- Post between a machine's base plate and a stiffening rib under its worktop; 60 a year.
- Foot: a flat aluminium plate 25 mm thick. An M6 × 35 cap screw comes up through it from below, its head against the plate's underside.
- Top: the rib's flat steel underside, 75 mm above the plate. The rib only rests on the post.
- Load: 100 N straight down from a hand on the worktop.
- Room around the tightest post, from its axis: screw heads at 10.5 mm, a turning shaft at 12 mm, a moving carriage at 19 mm.
- Dry and indoors; oil mist from the shaft is possible.

A plain round spacer does this. It is drawn 6061-T6 bar, 14 mm across, faced to 75 mm. Its 7 mm radius leaves 3.5 mm to the nearest screw heads and 5 mm to the turning shaft.

The load is trivial: 100 N on 154 mm² is under 1 MPa. What counts is length and square ends, because the post sets the worktop's height. Both ends are therefore faced in the lathe, with 0.5 mm chamfers.

The M6 × 35 screw stands 10 mm out of the 25 mm plate, which gives 1.7 diameters of thread in aluminium. The hole is 16 mm deep, so the screw cannot bottom. Both ends are tapped alike, and the post can go in either way up. It needs no finish indoors.

The model, in CadQuery:

```python
"""Deck post."""

import cadquery as cq

LEAD_IN = 0.5
DECK_Z = 900
DECK_T = 2
DATUM_Z = 815
RIB_T = 8
PILLAR_D = 14

d = PILLAR_D
length = DECK_Z - DECK_T - RIB_T - DATUM_Z
threads = (6, 6)

result = (
    cq.Workplane("XY")
    .circle(d / 2)
    .extrude(length)
    .faces("<Z or >Z")
    .chamfer(LEAD_IN)
    .cut(cq.Workplane("XY").circle(threads[0] / 2).extrude(16))
    .cut(cq.Workplane("XY", origin=(0, 0, length)).circle(threads[1] / 2).extrude(-16))
)
```
